- Housing of a gimbal's phone clamp, turned by the roll motor; 100,000 a year.
- Datum: roll axis, height 0 at the gap to the short arm, plus toward the phone. Length runs along the jaws' travel.
- Motor hub: 27.5 mm disc seating at 5.6; 11 mm pilot, 1.4 long, flat 4.9 from centre; M2 threads at ±8 lengthwise.
- Short arm's drum: 17 mm radius at the gap. Inside, an 8° stop rib from radius 14.3, starting 2.7 deep; travel 340°. A springy parking finger at radius 16.1 starts 1.4 deep.
- Two jaws, faces at ±23.8 when shut, travel 21.5, springs 17 N a jaw. Each has two 2 mm rods at height 9.3, reaching 44.4 inward, 11.2 and 7.3 either side of centre; the other jaw's are turned half round. Rod heads: 4.4 high, 2.8 wide. Springs: 3.2 across.
- Sensor board: underside 9.5, holes at ±18.
- Lid: 1.6 thick, top at 13.2; held by two 1.7 x 5 tapping screws, which also go through the sensor board's holes.

Long rods from both sides have to pass each other in a shallow box, so the body is an open tray, 47.6 x 35 mm, filled from the phone's side. The rods drop into 2.2 mm slots in the 2.6 mm end walls, which also take the springs' push.

Neighbouring rods lie 3.9 mm apart, and their 2.8 mm heads pass with 1.1 between them. To keep that gap, each outer head runs between two low rails on the floor, 3.1 apart. Small blocks stop the heads at full opening.

Behind the tray a round cup takes the hub. Its floor is 1.4 mm, exactly the pilot's length, with a flatted hole and two screw holes. A lip of 16.7 mm radius reaches down to -1, which is 0.8 mm inside the drum's rim at -0.2, and covers the gap. A 12° tooth meets the rib: 360 - 8 - 12 = 340°. A pip of 16.6 mm radius clicks past the finger.

Two posts carry the sensor board and take the lid's screws. PA6-GF30 keeps the thin floor stiff, and everything draws in two directions, so the mould needs no side cores.

The model, in CadQuery:

```python
"""Clamp body."""

import math
import cadquery as cq

DRAFT = 0.75
WALL = 1.8
PLAY = 0.1  # round a rod in its slot
SMALL_PILOT = 1.35
SMALL_BOSS = 3.6
ROLL_POSE = 28
ROLL_RANGE = (-188, 152)
FOLDED = ROLL_RANGE[1]  # the axis clicks into its catch at this end of its travel
GAP = 0.2
RIM = 1.1
LIP_R, LIP_H, CUP_R = 16.7, 1, 15.8  # the overlap at the gap
STOP_ANGLE = 120
STOP_SPAN = 8
STOP_R = 14.3
TOOTH_TOP = 4.5
CATCH_R = 16.15
CATCH_LIFT, CATCH_RAMP, CATCH_PAST, PIP_TOP = 0.45, 33, 7, 2.4
HUB_BACK = -5.6
HUB_PILOT = 11
HUB_FLAT = 4.9
HUB_CLEAR = 2.2
HUB_SCREW_R = 8
RING_R, CLAMP_L, CLAMP_W, CLAMP_CORNER, CLAMP_EDGE = 17.2, 47.6, 35, 4.5, 1.2
CLAMP_Z = 4.4
CLAMP_FLOOR = 7
PLATE_Z = 11.6
CLAMP_TOP = 13.2
END_WALL = 2.6
ROD_D = 2
ROD_HEAD_H = 1.2
ROD_Z = 9.3
ROD_Y = (11.2, -7.3)
ROD_FLATS, RAIL_W, RAIL_H = 2.8, 0.8, 1.2  # across the flats of a rod's head, and the rails beside them
ROD_END = END_WALL + 0.6 - CLAMP_L  # from the jaw's face
SPRING_D = 3.2
JAW_TRAVEL = 21.5
SENSOR_Z = 9.5
SENSOR_SCREW = 18
ROD_STOP = ROD_END + ROD_HEAD_H + JAW_TRAVEL


def tan(degrees):
    return math.tan(math.radians(degrees))


def pad(width, height, radius):
    return cq.Sketch().rect(width, height).vertices().fillet(radius)


def clamp_plan(inset):
    return pad(CLAMP_L - 2 * inset, CLAMP_W - 2 * inset, CLAMP_CORNER - inset)


def turned(*corners, arc=360):
    """A body of revolution about z through corners (r, z)."""
    return cq.Workplane("XZ").polyline(corners).close().revolve(arc, (0, 0, 0), (0, 1, 0))


def about_z(solid, angle):
    return solid.rotate((0, 0, 0), (0, 0, 1), angle)


def rotor_in_clamp(solid):
    return about_z(solid, 90).rotate((0, 0, 0), (1, 0, 0), 180)


def catch_pip(turn, floor):
    """On a rotor side. It lies just past the finger when the joint, turned so far, meets its stop."""
    crest, ramp = CATCH_R + CATCH_LIFT, 0.6
    half = 0.2 + ramp / tan(CATCH_RAMP)
    plan = [(STOP_R + 0.1, -half - 0.3), (crest - ramp, -half), (crest, -0.2), (crest, 0.2), (crest - ramp, half), (STOP_R + 0.1, half + 0.3)]
    height, taper = PIP_TOP - floor, 0.55
    pip = (
        cq.Workplane("XY", origin=(0, 0, floor))
        .polyline(plan)
        .close()
        .offset2D(height * tan(taper), "intersection")
        .extrude(height, taper=taper)
    )
    return about_z(pip, CATCH_PAST - turn)


def roll_tooth():
    """The roll rotor's stop."""
    floor, outside = HUB_BACK - 0.5, CUP_R + 0.1
    section = [(STOP_R - 0.1, floor), (outside + 0.3, floor), (outside + 0.3, -1), (outside, -1), (outside - 0.1, TOOTH_TOP), (STOP_R + 0.1, TOOTH_TOP)]
    start = STOP_ANGLE + STOP_SPAN / 2 - ROLL_RANGE[0] - ROLL_POSE
    span = 360 - STOP_SPAN - (ROLL_RANGE[1] - ROLL_RANGE[0])  # what the joint's travel and the rib in the drum leave of a turn
    return about_z(turned(*section, arc=span), start)


def rod_rails():
    """The head of each jaw's outer rod runs between two rails, which keep it in its lane beside the other jaw's rod."""
    aside = sum(ROD_Y) / 2
    base = CLAMP_FLOOR - 0.5
    height = CLAMP_FLOOR + RAIL_H - base
    spread = 2 * height * tan(DRAFT)
    return (
        cq.Workplane("XY", origin=(0, 0, base))
        .pushPoints([(0, side * ROD_Y[0] + flank * aside) for side in (1, -1) for flank in (1, -1)])
        .rect(CLAMP_L - END_WALL + spread, RAIL_W + spread)
        .extrude(height, taper=DRAFT)
    )


def rod_stops(z0, z1, half):
    """The rods' heads meet these when a jaw is fully open."""
    return (
        cq.Workplane("XY", origin=(0, 0, z0))
        .pushPoints([(CLAMP_L / 2 + ROD_STOP + 1, y) for y in ROD_Y])
        .rect(2, 2 * half)
        .extrude(z1 - z0)
    )


inside = CLAMP_L / 2 - END_WALL

body = (
    cq.Workplane("XY", origin=(0, 0, CLAMP_TOP))
    .placeSketch(clamp_plan(0))
    .extrude(CLAMP_Z - CLAMP_TOP, taper=0.6)
    .faces("<Z")
    .edges()
    .fillet(CLAMP_EDGE)
)
body = body.union(turned((0, CLAMP_Z + CLAMP_EDGE), (RING_R, CLAMP_Z + CLAMP_EDGE), (RING_R - 0.05, GAP), (LIP_R, GAP), (LIP_R, 0.2 - LIP_H), (LIP_R - 0.2, -LIP_H), (0, -LIP_H)))
body = body.cut(turned((0, -HUB_BACK), (CUP_R - 0.1, -HUB_BACK), (CUP_R, -LIP_H), (0, -LIP_H)))
body = body.union(rotor_in_clamp(roll_tooth()))
body = body.union(rotor_in_clamp(catch_pip(ROLL_POSE + FOLDED, HUB_BACK - 0.5)))

plate_seat = cq.Workplane("XY", origin=(0, 0, PLATE_Z)).placeSketch(clamp_plan(RIM)).extrude(CLAMP_TOP - PLATE_Z)
cavity = (
    cq.Workplane("XY", origin=(0, 0, PLATE_Z))
    .placeSketch(pad(2 * inside + 0.1, CLAMP_W - 2 * WALL, 2))
    .extrude(CLAMP_FLOOR - PLATE_Z, taper=0.6)
)
body = body.cut(plate_seat).cut(cavity)

hub_r, hub_flat = HUB_PILOT / 2 + 0.05, HUB_FLAT + 0.05
hub_x = math.sqrt(hub_r**2 - hub_flat**2)
hub_pilot = (
    cq.Workplane("XY", origin=(0, 0, -HUB_BACK - 1))
    .moveTo(-hub_x, hub_flat)
    .threePointArc((0, -hub_r), (hub_x, hub_flat))
    .close()
    .extrude(CLAMP_FLOOR + 1 - (-HUB_BACK - 1))
)
hub_screws = cq.Workplane("XY").pushPoints([(HUB_SCREW_R, 0), (-HUB_SCREW_R, 0)]).circle(HUB_CLEAR / 2).extrude(PLATE_Z)
body = body.cut(hub_pilot).cut(hub_screws)

# a drafted boss, and a hole with a lead-in
boss_z, boss_r, pilot_r = CLAMP_FLOOR - 0.5, SMALL_BOSS / 2, SMALL_PILOT / 2
post = turned((0, boss_z), (boss_r + (SENSOR_Z - boss_z) * tan(DRAFT), boss_z), (boss_r, SENSOR_Z), (0, SENSOR_Z))
pilot = turned(
    (0, SENSOR_Z + 0.2),
    (pilot_r + 0.25, SENSOR_Z + 0.2),
    (pilot_r + 0.25, SENSOR_Z),
    (pilot_r, SENSOR_Z - 0.3),
    (pilot_r, CLAMP_Z + 1),
    (0, CLAMP_Z + 1),
)
for side in (1, -1):
    at = (side * SENSOR_SCREW, 0, 0)
    body = body.union(post.translate(at)).cut(pilot.translate(at))

body = body.union(rod_rails())
stops = rod_stops(CLAMP_FLOOR - 0.5, ROD_Z - SPRING_D / 2 - 0.1, (ROD_FLATS + RAIL_W) / 2)
for turn in (0, 180):
    body = body.union(about_z(stops, turn))

r = ROD_D / 2 + PLAY
for y in ROD_Y:
    slot = (
        cq.Workplane("YZ", origin=(inside - 1, 0, 0))
        .polyline([(y - r, ROD_Z - r), (y + r, ROD_Z - r), (y + r + 0.08, CLAMP_TOP + 1), (y - r - 0.08, CLAMP_TOP + 1)])
        .close()
        .extrude(END_WALL + 2)
        .edges("|X and <Z")
        .fillet(r - 0.1)
    )
    for turn in (0, 180):
        body = body.cut(about_z(slot, turn))

result = body
```
